We need the chassis of a 185 g folding quadcopter, 200,000 a year; x is from the centreline, y aft, z from the ground, in mm. Two front arms fold back 117° from 30° ahead of square at x ±27, y −32 (hub bore 8.2, underside z 31.3), and the 7 mm top journals of two rear arms turn in it at x ±27, y 47, from z 13.4 to 16.9; each arm lifts 0.76 N up to 87 mm out, and five leads leave each rear journal for the circuit board. A battery 34.4 wide slides in from the tail between z 20.1 and 32.1, as far as y −8; the board lies above it at z 37, held at (±10.8, −30.8) and (±13.5, 17.5). A camera bracket hangs at z 29.4, held at (±5, −25), a belly cover meets z 13.5, held at (±15.2, −13) and (±9, 60), and a top shell is held at (±7.5, −36.6) and (±11, 27.5). The camera bracket also has 2.1 mm holes for locating pegs at (±16, −24). Hairpin detent springs hold the arms open or folded: the front pair stands on pegs of this piece at (±16.95, −21.6), the rear pair on the belly cover's pegs at (±16.95, 36.6). The battery's plug hangs under the board, with a 4 × 1.6 tab that stands in the floor at (0, −10.6), and the battery's latch, 12.8 wide, drops into the floor at y 64.3.

Everything locates on this piece, so I make it one ABS moulding: an open trough with side walls of 1.1 to 1.5 mm and a battery floor at z 20. A bridge at z 35 ties the walls together over the battery and carries the board's rear bosses. In front, a 1.8 mm deck runs out into ears with 8 mm spigots for the hubs. Thrust bends each front arm by 0.76 × 87 = 66 N mm, so a stop block braces each ear against the side wall and also meets the open arm.

The rear journals turn in 7.2 mm sockets below the floor, slotted inward for the leads. The leads rise in two ducts 12.3 mm high, which end at z 32.3, 0.2 mm over the sliding battery; 10 mm ducts would leave 2.1 mm below its top where it could catch a slack lead. From there the leads have 4.7 mm under the board to cross to it. The battery could also catch them where they pass under the floor's open window, so they are taped to the inside of the belly cover's side walls from y 13 to 32 before it is closed. Once they are soldered, any slack is pushed back down the ducts, under the closed floor ahead of the window. Ribs with lead-ins guide the battery with 0.2 mm a side. A window in the floor under the bridge lets the lower half of the mould form the bridge without a slide.

The model, in CadQuery:

```python
"""Frame."""

import math
import cadquery as cq

WALL = 1.2
DRAFT = 0.7
GAP = 0.2  # running play between mouldings
CUP_H = 1.2  # how deep a boss stands in the cup that centres it
SIDES = (1, -1)
BIG = dict(pilot=1.35, hole=1.9, bore=3.6, boss=4.0)  # 1.7 mm
SMALL = dict(pilot=1.1, hole=1.6, bore=3.0, boss=3.4)  # 1.4 mm
WAIST = 21.2  # half width
NOSE_Y, STEP_Y, TAIL_Y = -40.5, -19, 66
SEAM_Z = 13.5
FLOOR_Z = 20
DECK_Z = 31.2
RIM_Z = 40.5
EAR_T = 1.8  # the deck, and the ears that carry the arms
DECK_UNDER = DECK_Z - EAR_T
RIM = [(NOSE_Y, RIM_Z), (8, RIM_Z), (TAIL_Y, 29.5)]  # the seam under the top shell, from the side
ROOM, WALL_DRAFT = 19.8, 0.55  # half width inside the side walls, and their draft
BRIDGE_Y, BRIDGE_Z = (14, 31), 35  # ties the side walls over the battery
NOSE_SCREWS, TOP_SCREWS = (7.5, -36.6), (11, 27.5)
BELLY_SCREWS = [(15.2, -13), (9, 60)]
CAMERA_WAY = (-13, -4)  # the camera's leads pass between these x
LEAD_HOLES = (8.8, -13.5)  # servo and video leads through the floor
DUCT_Y = (-6.6, 9.6)
DUCT_H = 12.3  # ends 0.2 over the battery, so that it can't catch a lead
DUCT_WALL = 1
PIVOT_X, END_PLAY = 27, 0.1
FRONT = dict(y=-32, z=RIM_Z - END_PLAY, length=87, sweep=30, fold=117, end=1)
REAR = dict(y=47, z=SEAM_Z - END_PLAY, length=80, sweep=22, fold=108.5, end=-1)
HUB_D, HUB_H, HUB_BORE, EAR_D = 12, 9.1, 8.2, 15
JOURNAL_D = 7
WIRE_SLOT, WIRE_SLOT_AT = 3, 195  # its width and heading, clear of where the thrust presses the journal
STOP_AT, STOP_H = 253, 4.5  # the face that the heel of the open arm meets
REST = (8.5, 11)  # the stretch of the folded arm that lies on its pad
SPIGOT_H = 4.8
NOSE_HALF = 1.3
LEAF_PEG = (-10.05, 10.4)
LEAF_EYE = 4.7
PEG_H = 5.3
CRADLE_SCREWS = (5, -25)
CRADLE_PEGS = (16, -24)
PACK_HALF = 17.2
PACK_Z = (20.1, 32.1)
LATCH_BARB = 64.3
LATCH_HALF = 6.4
PLUG_TAB = (4, 1.6)
BOARD_Z = 37
BOARD_SCREWS = [(10.8, -30.8), (13.5, 17.5)]
PLUG_Y = -10.6


def outline(points, radius=0):
    """A closed outline with rounded corners."""
    sketch = cq.Sketch().polygon([*points, points[0]])
    return sketch.vertices().fillet(radius) if radius else sketch


def oblong(x0, x1, y0, y1, radius=0):
    return outline([(x0, y0), (x1, y0), (x1, y1), (x0, y1)], radius)


def centred(x, y, width, height, radius=0):
    return oblong(x - width / 2, x + width / 2, y - height / 2, y + height / 2, radius)


def paired(*points):
    return [(side * x, y) for x, y in points for side in SIDES]


def polar(radius, angle, about=(0, 0)):
    return about[0] + radius * math.cos(math.radians(angle)), about[1] + radius * math.sin(math.radians(angle))


def together(bodies):
    """Several bodies on one workplane."""
    group = cq.Workplane("XY")
    for body in bodies:
        group = group.add(body)
    return group


def prism(face, z0, z1, draft=DRAFT):
    """The outline drawn from z0 to z1; it narrows toward z1 by the draft."""
    return cq.Workplane("XY", origin=(0, 0, z0)).placeSketch(face).extrude(z1 - z0, taper=draft)


def pin(at, d, z0, z1, draft=DRAFT):
    """A round boss or hole, d across at z0; it narrows toward z1 by the draft."""
    height, base, way = abs(z1 - z0), cq.Vector(*at, z0), cq.Vector(0, 0, z1 - z0)
    tip = d / 2 - height * math.tan(math.radians(draft))
    if draft:
        return cq.Workplane(obj=cq.Solid.makeCone(d / 2, tip, height, base, way))
    return cq.Workplane(obj=cq.Solid.makeCylinder(d / 2, height, base, way))


def block(x0, x1, y0, y1, z0, z1):
    corner = (min(x0, x1), min(y0, y1), min(z0, z1))
    return cq.Workplane("XY", origin=corner).box(abs(x1 - x0), abs(y1 - y0), abs(z1 - z0), centered=False)


def turned(points):
    """A body of revolution about z from its (radius, z) profile."""
    return cq.Workplane("XZ").polyline(points).close().revolve(360, (0, 0, 0), (0, 1, 0))


def across(points, reach=60):
    """A side outline (y, z), drawn right through along x."""
    return cq.Workplane("YZ").polyline(points).close().extrude(reach, both=True)


def extruded(faces, z0, z1, draft=DRAFT):
    return together([prism(face, z0, z1, draft) for face in faces])


def bosses(places, d, z0, z1, draft=DRAFT):
    return together([pin(at, d, z0, z1, draft) for at in places])


def holes(places, d, z0, z1, draft=0):
    return together([pin(at, d, z0, z1, draft) for at in places])


def pilots(places, screw, mouth, bottom):
    """Cored pilot holes with a lead-in."""
    way, r = math.copysign(1, bottom - mouth), screw["pilot"] / 2
    profile = [(0, mouth - way * 0.1), (r + 0.35, mouth - way * 0.1), (r, mouth + way * 0.25), (r - 0.01 * abs(bottom - mouth), bottom), (0, bottom)]
    return together([turned(profile).translate((*at, 0)) for at in places])


def cups(places, d, seat, way):
    """Recesses with a lead-in, each for the tip of the mating shell's boss, d across; they open from the seat along way."""
    r, mouth = d / 2 + 0.05, seat + way * CUP_H
    profile = [(0, seat), (r, seat), (r + 0.01, mouth - way * 0.4), (r + 0.31, mouth), (0, mouth)]
    return together([turned(profile).translate((*at, 0)) for at in places])


def at_pivot(shape, arm, side):
    """A feature drawn about the front left pivot, brought to another."""
    shape = shape if side > 0 else shape.mirror("YZ")
    shape = shape if arm["end"] > 0 else shape.mirror("XZ")
    return shape.translate((side * PIVOT_X, arm["y"], arm["z"]))


def folded_flank(arm, x):
    """A point at the foot of the beam's trailing side, about the pivot, with the arm folded."""
    (x0, _, y0, _), (x1, _, y1, _) = beam_stations(arm)[:2]
    y = y0 + (y1 - y0) * (x - x0) / (x1 - x0) + 0.15
    return polar(math.hypot(x, y), math.degrees(math.atan2(y, x)) + arm["fold"] - arm["sweep"])


def pivot_seats(body, arm):
    """Under each hub: an ear with its spigot, the open stop, which also braces it on the side wall, and the folded arm's pad;
    a slot in the side wall that guides the detent's nose, and its peg and abutment."""
    top, back, r = -HUB_H - END_PLAY, LEAF_PEG[0] - LEAF_EYE / 2, (HUB_BORE - GAP) / 2
    spigot = turned([(r - 1.3, top), (r, top), (r - 0.06, top + SPIGOT_H - 0.4), (r - 0.4, top + SPIGOT_H), (r - 1.24, top + SPIGOT_H)])
    corner = polar(8.3, STOP_AT)
    stop = prism(outline([polar(5, STOP_AT), corner, (-6.8, corner[1]), (-6.8, -3)]), top, top + STOP_H, WALL_DRAFT).cut(pin((0, 0), HUB_D + 0.6, top + STOP_H, top))
    near, far = [folded_flank(arm, x) for x in REST]
    pad = prism(outline([near, far, (-6.6, far[1]), (-6.6, near[1])]), top - EAR_T, top + 3, WALL_DRAFT)
    ear = [pin((0, 0), EAR_D, top - EAR_T, top, 0), block(-14, 0, -EAR_D / 2 - 0.8, 0, top - EAR_T, top), block(-14, -5.5, 0, REST[0], top - EAR_T, top)]
    window = [prism(oblong(-8, -4, -NOSE_HALF - 0.25, NOSE_HALF + 0.25), 1, top), pin((0, 0), HUB_D + 0.8, 1, top)]
    peg = turned([(0, top), (1.05, top), (1, top + PEG_H - 0.4), (0.7, top + PEG_H), (0, top + PEG_H)]).translate((*LEAF_PEG, 0))
    abutment = [prism(face, top, top + PEG_H, WALL_DRAFT) for face in (oblong(back - 1.3, back, -2.6, 1.4), oblong(back - 4, back - 1, -2.2, -1))]
    body = body.cut(together([at_pivot(shape, arm, side) for shape in window for side in SIDES]))
    return body.union(together([at_pivot(shape, arm, side) for shape in (*ear, spigot, stop, pad, peg, *abutment) for side in SIDES]))


def socket_bore(top):
    """A journal's bearing, and the slot that leads its wires inboard."""
    slot = prism(centred(5, 0, 10, WIRE_SLOT + 0.1), 0, top).rotate((0, 0, 0), (0, 0, 1), WIRE_SLOT_AT)
    return pin((0, 0), JOURNAL_D + 0.22, 0, top).union(slot).union(pin((0, 0), JOURNAL_D + 1.4, 0, 0.7, 45))


def frame_hollows():
    """The frame's underside: the camera's bay, the skirt, the window under the bridge, and the bores of the lead ducts."""
    bay = across([(-70, 0), (STEP_Y, 0), (STEP_Y, SEAM_Z), (STEP_Y - 0.6, DECK_UNDER), (-70, DECK_UNDER)])
    skirt = prism(oblong(-WAIST + WALL, WAIST - WALL, STEP_Y + WALL, TAIL_Y - WALL), SEAM_Z, FLOOR_Z - WALL)
    length = BRIDGE_Y[1] - BRIDGE_Y[0]
    window = (
        cq.Workplane("XY", origin=(0, sum(BRIDGE_Y) / 2, FLOOR_Z - WALL))
        .rect(2 * (ROOM + 0.135), length + 1.6)
        .workplane(offset=BRIDGE_Z - FLOOR_Z)
        .rect(2 * (ROOM - 0.02), length)
        .loft(ruled=True)
    )
    passage = prism(oblong(*CAMERA_WAY, STEP_Y - 1, STEP_Y + 2), SEAM_Z, SEAM_Z + 4, 3)
    bore = prism(oblong(PACK_HALF + GAP + DUCT_WALL, ROOM + 0.135, DUCT_Y[0] + WALL, DUCT_Y[1] - WALL, 0.5), FLOOR_Z - WALL, FLOOR_Z + DUCT_H, WALL_DRAFT)
    sockets = [at_pivot(socket_bore(FLOOR_Z - WALL - REAR["z"]), REAR, side) for side in SIDES]
    return together([bay, skirt, window, passage, bore, bore.mirror("YZ"), *sockets])


def battery_guide(side, y0, y1):
    """Stands on a side wall, with a lead-in toward the tail."""
    face = PACK_HALF + GAP
    return outline([(side * x, y) for x, y in [(20.3, y0), (face, y0), (face, y1 - 0.4), (face + 0.5, y1), (20.3, y1)]])


def beam_stations(arm):
    """x, leading side, trailing side, top."""
    return [(2, -4.9, 4.9, 0), (17, -5.6, 6.3, 0), (arm["length"] - 6, -4.2, 4.2, -1)]


# side walls and the battery's floor
frame = (
    prism(oblong(-WAIST, WAIST, NOSE_Y, TAIL_Y), SEAM_Z, RIM_Z, WALL_DRAFT)
    .cut(prism(oblong(-ROOM, ROOM, NOSE_Y - 5, TAIL_Y + 5), RIM_Z, FLOOR_Z, WALL_DRAFT))
    .cut(across([*RIM[1:], (TAIL_Y, RIM_Z)]))
)

# deck over the camera, bridge, and sockets of the rear arms
socket = pin((0, 0), HUB_D - 0.8, END_PLAY, FLOOR_Z - REAR["z"]).union(prism(oblong(-6.6, 0, -4.8, 4), END_PLAY, FLOOR_Z - REAR["z"]))
frame = (
    frame.union(prism(oblong(-20.5, 20.5, NOSE_Y + 0.1, STEP_Y + 1.1), FLOOR_Z, DECK_Z))
    .union(block(-20.4, 20.4, *BRIDGE_Y, BRIDGE_Z - WALL, BRIDGE_Z))
    .union(together([at_pivot(socket, REAR, side) for side in SIDES]))
)

# ducts of the rear arms' leads, which also guide the battery's nose
frame = frame.union(extruded([battery_guide(side, *DUCT_Y) for side in SIDES], FLOOR_Z, FLOOR_Z + DUCT_H, WALL_DRAFT))
frame = frame.cut(frame_hollows())
frame = pivot_seats(frame, FRONT)

# guides of the battery, and the ribs behind its plug
frame = (
    frame.union(extruded([battery_guide(side, y - WALL / 2, y + WALL / 2) for side in SIDES for y in (38, 58)], FLOOR_Z, FLOOR_Z + 8))
    .union(extruded([centred(side * 5, sum(BRIDGE_Y) / 2, 1, 16) for side in SIDES], BRIDGE_Z - WALL, PACK_Z[1] + GAP, 0))
    .union(extruded([oblong(side * 3.5 - 0.6, side * 3.5 + 0.6, STEP_Y + 0.5, PLUG_Y - 2.7) for side in SIDES], FLOOR_Z, FLOOR_Z + 9))
)

# ribs that keep the rear detents on their pegs
frame = frame.union(
    extruded([centred(side * (PIVOT_X + LEAF_PEG[0] - 1.4), REAR["y"] - LEAF_PEG[1] + 1, WALL, 4) for side in SIDES], FLOOR_Z - WALL, SEAM_Z)
)

# bosses
frame = (
    frame.union(bosses(paired(BOARD_SCREWS[0]), SMALL["boss"], DECK_Z, BOARD_Z))
    .union(bosses(paired(BOARD_SCREWS[1]), SMALL["boss"], BRIDGE_Z, BOARD_Z))
    .union(bosses(paired(BOARD_SCREWS[1]), SMALL["boss"], BRIDGE_Z - WALL, PACK_Z[1] + 0.4))
    .union(bosses(paired(CRADLE_SCREWS), BIG["boss"], DECK_Z, DECK_Z + 4))
    .union(bosses(paired(CRADLE_PEGS), 2, DECK_UNDER, DECK_UNDER - WALL, 3))
    .union(bosses(paired(*BELLY_SCREWS), BIG["boss"], FLOOR_Z - WALL, SEAM_Z))
    .union(bosses(paired(TOP_SCREWS), BIG["boss"] + 2, BRIDGE_Z, BRIDGE_Z + CUP_H))
    .cut(cups(paired(TOP_SCREWS), BIG["boss"], BRIDGE_Z, 1))
    .cut(pilots(paired(BOARD_SCREWS[0]), SMALL, BOARD_Z, DECK_Z))
    .cut(pilots(paired(BOARD_SCREWS[1]), SMALL, BOARD_Z, PACK_Z[1] + 0.4))
    .cut(pilots(paired(CRADLE_SCREWS), BIG, DECK_UNDER, DECK_Z + 4))
    .cut(pilots(paired(*BELLY_SCREWS), BIG, SEAM_Z, FLOOR_Z - 1))
    .cut(holes(paired(NOSE_SCREWS), BIG["hole"], DECK_UNDER, DECK_Z))
    .cut(holes(paired(TOP_SCREWS), BIG["hole"], BRIDGE_Z - WALL, BRIDGE_Z))
)

# ways for the leads, the slot that takes the pull on the battery's plug, and the window that its latch drops into
ways = [centred(*at, 7, 4.4, 1) for at in paired(LEAD_HOLES)]
plug_slot = centred(0, PLUG_Y, PLUG_TAB[0] + 0.4, PLUG_TAB[1] + GAP)
latch_window = oblong(-LATCH_HALF - 0.4, LATCH_HALF + 0.4, LATCH_BARB - 4, LATCH_BARB + 0.35)
frame = frame.cut(extruded([*ways, plug_slot, latch_window], FLOOR_Z - WALL, FLOOR_Z, 0))

result = frame
```
